A ball nut sits in the bore of a motor's rotor and must be held down and driven by this part. Heights are from the rotor's flat top face. The nut's body is 20 mm in diameter and stands 0.03 mm proud. On it is a collar 17 mm in diameter and 3.5 mm high, with two flats 15 mm apart. The four upright edges where the flats meet the round are rounded to a radius of 1.8 mm. The rotor has six M3 threads, 5.5 mm deep, on a 28 mm circle. The screw pushes and pulls with up to 5 kN, and the motor's torque is 4 N m in both directions, at up to 3,000 rpm. At the end of the stroke a load cell, 25 mm across, comes down to 4.9 mm above the face. The rotor is open to room air. We build 10 a year.

Height is the tight limit: 4.9 mm under the load cell. The flange is 3.5 mm thick, level with the collar, and keeps about 1.3 mm of air. Nothing may stand above it, so the six M3 screws are countersunk.

The hole copies the collar with 0.04 mm play all round, so its flats drive the nut both ways. Round the collar the flange bears on the nut's shoulder, a ring from 8.54 to 10 mm radius. That is at least 85 mm², so 5 kN gives 59 MPa. Because the body stands 0.03 mm proud, the screws clamp the nut before the flange seats on the rotor. Each screw's share of the pull is 5,000 / 6 = 830 N, or 166 MPa in an M3.

The outside diameter of 36 mm leaves 0.3 mm between the countersinks and the chamfer on the rim. Stainless steel 303 bears the pressure and needs no coating. The flange is milled: outline, hole and countersinks from one side, then the back is faced.

CAD program (FreeCAD, mm):

```python
"""Nut flange."""

import math
import FreeCAD as App
import Part
from FreeCAD import Vector

CLEAR = {2: 2.4, 2.5: 2.9, 3: 3.4, 4: 4.5, 5: 5.5, 6: 6.6, 8: 8.4}
SINK_HEAD = 2.24
COLLAR_D = 17
COLLAR_FLATS = 15
COLLAR_R = 1.8
FLANGE_D = 36
FLANGE_H = 3.5
FLANGE_CIRCLE = 14
FLANGE_SCREWS = 6


def sunk(d, depth):
    """Clearance hole and countersink for ISO 10642."""
    head = SINK_HEAD * d / 2
    radius = CLEAR[d] / 2
    sink = head - radius
    hole = Part.makeCylinder(radius, depth - sink, Vector(0, 0, -depth))
    return hole.fuse(Part.makeCone(radius, head, sink, Vector(0, 0, -sink)))


def circle_of(radius, count, start=0):
    return [(radius * math.cos(a), radius * math.sin(a)) for a in (math.radians(start + 360 * k / count) for k in range(count))]


FLANGE_HOLES = circle_of(FLANGE_CIRCLE, FLANGE_SCREWS)


def collar_section(play):
    """The ball nut's collar with its two driving flats."""
    radius = COLLAR_D / 2 + play
    flat = COLLAR_FLATS / 2 + play
    corner = COLLAR_R + play
    # centre of the corner rounding, tangent to the flat and the circle
    x = flat - corner
    y = math.sqrt((radius - corner) ** 2 - x ** 2)
    angle = math.atan2(y, x)
    mx, my = x + corner * math.cos(angle / 2), y + corner * math.sin(angle / 2)
    rx, ry = radius * math.cos(angle), radius * math.sin(angle)
    edges = []
    for s in (1, -1):
        edges += [
            Part.LineSegment(Vector(s * flat, -s * y, 0), Vector(s * flat, s * y, 0)).toShape(),
            Part.Arc(Vector(s * flat, s * y, 0), Vector(s * mx, s * my, 0), Vector(s * rx, s * ry, 0)).toShape(),
            Part.Arc(Vector(s * rx, s * ry, 0), Vector(0, s * radius, 0), Vector(-s * rx, s * ry, 0)).toShape(),
            Part.Arc(Vector(-s * rx, s * ry, 0), Vector(-s * mx, s * my, 0), Vector(-s * flat, s * y, 0)).toShape(),
        ]
    return Part.Face(Part.Wire(edges))


flange = Part.makeCylinder(FLANGE_D / 2, FLANGE_H)
flange = flange.makeChamfer(0.3, [e for e in flange.Edges if e.CenterOfMass.z > FLANGE_H - 0.01])
flange = flange.cut(collar_section(0.04).extrude(Vector(0, 0, FLANGE_H)))
screw_hole = sunk(3, FLANGE_H)
flange = flange.cut([screw_hole.translated(Vector(x, y, FLANGE_H)) for x, y in FLANGE_HOLES])

result = flange.removeSplitter()
Part.show(result)
```
